- Holds a tool drawer shut when the bench's central lock is on. It is fixed to the outside of the drawer tray's side, near the rear.
- Datum: the tray's rear end and underside.
- A locking finger, 4 mm thick, stands 39.8 to 43.8 mm behind the tray when the drawer is shut. Its lower edge is 22 mm above the datum when locked and 33.6 mm when unlocked.
- The finger belongs to a loose bar that weighs 11 N and can be pushed up. A drawer shut after locking must lift it and be caught.
- Shut, the drawer needs about 3 mm of free play before it is held.
- Room: 10 mm beside the tray, 55 mm up to the slide, 100 mm behind the tray.
- Load: a 300 N pull on the drawer.
- Left and right drawers should share one piece.
- 15,000 a year.

Everything the catch does happens in one plane, so it can be a flat piece: 3 mm mild steel strip, blanked in one stroke, tumbled, spot welded to the tray and coated with it. Being flat, it serves both hands.

A 15 mm high arm runs 90 mm forward from the hook; 43 mm of that laps the tray for the welds. The hook rises 11 mm above the arm. That gives 8 mm of overlap with the locked finger, yet passes 3.6 mm beneath the raised one. Its face stands 3 mm behind the finger, as the free play asks.

Behind the hook, a 25 degree ramp starts 4 mm below the locked finger and lifts it as the drawer closes. Against 11 N this takes about 5 N before friction.

A 300 N pull acts about 14 mm above the arm's middle. With the direct pull, the arm sees some 43 MPa.

The model, in FreeCAD:

```python
"""Drawer catch. Its arm is welded to the tray's side, under the slide. Shut after locking, its ramp lifts the bar, which drops again before the hook.
The origin is on the hook's face, level with the arm's top edge: 46.8 mm behind the tray's rear end and 19 mm above its underside. Y points to the rear, Z up."""

from math import radians, tan
import FreeCAD as App
import Part
from FreeCAD import Vector

STRIP = 3
CATCH_L = 90
CATCH_W = 15
HOOK = 11
RAMP = 25
CATCH_NOSE = 3 + (HOOK + 1) / tan(radians(RAMP))

outline = [(0, 0), (-CATCH_L, 0), (-CATCH_L, -CATCH_W), (CATCH_NOSE, -CATCH_W), (CATCH_NOSE, -1), (3, HOOK), (0, HOOK), (0, 0)]
profile = Part.makePolygon([Vector(-STRIP / 2, y, z) for y, z in outline])
catch = Part.Face(profile).extrude(Vector(STRIP, 0, 0))
catch = catch.makeFillet(STRIP / 2, [e for e in catch.Edges if e.BoundBox.XLength > STRIP / 2])

result = catch
Part.show(result)
```
